This skin covers a laboratory shaker's control panel. Fingers press its keys; buffer and 70% ethanol must not get through. It lies in a recess 0.28 mm deep in a PC-ABS panel; x runs from the centre line, y down from the upper crease. The recess is 232.6 mm wide, from y 4.2 to 83.8 (90.8 mid-width), with corner radii of 4.3 above and 10.3 below. Buttons 3.5 mm across (1.6 N, 0.25 mm travel) end level with the panel's face, in 11.5 mm square holes at (-50, 66), (-50, 79.5), (-33, 59.5), (-33, 73), (-16, 66), (1, 59.5) and (1, 73); standby has 14 mm at (21, 70.5). A flush 72 × 29 mm filter about (-22, 36) covers 30 × 14 mm displays at (-39, 40) and (-5, 40); a lamp's 5 mm head lies at (-40, 28.5). 2,000 a year, 4 to 50 °C.

Liquid must not get in, so one sheet covers the whole panel and the keys are part of it. Its only openings are two 30 × 14 mm windows and a 3 mm lamp hole. They lie over the filter and the lamp's head, with 3.5 mm of bonded lap below the windows and 1 mm at the lamp.

Polyester takes ethanol and bends under a finger. 0.18 mm of it plus 0.1 mm of adhesive fills the recess, so a cloth finds no raised edge. The outline is 0.3 mm smaller than the recess all round.

The keys are heat-embossed 0.6 mm high. Their flat tops match the holes, and their 45° flanks stand on the panel beside them. This leaves 0.1 + 0.6 - 0.28 = 0.42 mm above each button, so none is pressed at rest; a full press takes 0.42 + 0.25 = 0.67 mm. A router then cuts the outline and the openings.

With adhesive under the keys, a pressed key would stick to its button. So the adhesive has cut-outs as wide as the keys' feet: 12.7 mm square, and 15.2 mm at standby. Between keys one above the other, only 13.5 - 12.7 = 0.8 mm of it stays, so a laser cuts it before it goes onto the polyester.

The part in build123d (millimetres):

```python
"""Keypad film. The origin lies on the centre line at the upper crease; y runs up the panel, so the brief's y is negative here, and z runs outward from the adhesive's face."""

from build123d import *

FILM_W, FILM_TOP, FILM_TIP, FILM_BOW, FILM_T = 232, -4.5, -90.5, 7, 0.28  # 0.18 of polyester and its adhesive, as one layer
GLUE_T = 0.1  # the adhesive's share of it, left out under the keys
WINDOWS, WINDOW, WINDOW_R = [(-39, -40), (-5, -40)], (30, 14), 1.5
LAMP, LAMP_D = (-40, -28.5), 3
KEY, KEY_R, KEY_H = 11.5, 1.5, 0.6
KEYS = {"run": (-50, -66, KEY), "mode": (-50, -79.5, KEY), "speed up": (-33, -59.5, KEY), "speed down": (-33, -73, KEY),
        "timer": (-16, -66, KEY), "time up": (1, -59.5, KEY), "time down": (1, -73, KEY), "standby": (21, -70.5, 14)}


def film_outline(grow=0):
    w, top, tip = FILM_W / 2 + grow, FILM_TOP + grow, FILM_TIP - grow
    with BuildSketch(mode=Mode.PRIVATE) as outline:
        with BuildLine():
            Polyline((-w, tip + FILM_BOW), (-w, top), (w, top), (w, tip + FILM_BOW))
            ThreePointArc((w, tip + FILM_BOW), (0, tip), (-w, tip + FILM_BOW))
        make_face()
        fillet(outline.vertices().group_by(Axis.Y)[0], 10 + grow)
        fillet(outline.vertices().group_by(Axis.Y)[-1], 4 + grow)
    return outline.sketch


def key_pads(height=KEY_H, taper=45):
    with BuildPart() as pads:
        with BuildSketch():
            for x, y, size in KEYS.values():
                with Locations((x, y)):
                    RectangleRounded(size + 2 * KEY_H, size + 2 * KEY_H, KEY_R + KEY_H)
        extrude(amount=height, taper=taper)
    return pads.part


def film_blank():
    with BuildSketch() as blank:
        add(film_outline())
        with Locations(*WINDOWS):
            RectangleRounded(*WINDOW, WINDOW_R, mode=Mode.SUBTRACT)
        with Locations(LAMP):
            Circle(LAMP_D / 2, mode=Mode.SUBTRACT)
    return blank.sketch


with BuildPart() as film:
    extrude(film_blank(), FILM_T)
    add(Pos(0, 0, FILM_T) * key_pads())  # embossed
    add(key_pads(GLUE_T, 0), mode=Mode.SUBTRACT)  # the adhesive's cut-outs
    add(Pos(0, 0, GLUE_T) * key_pads(), mode=Mode.SUBTRACT)

result = film.part
```
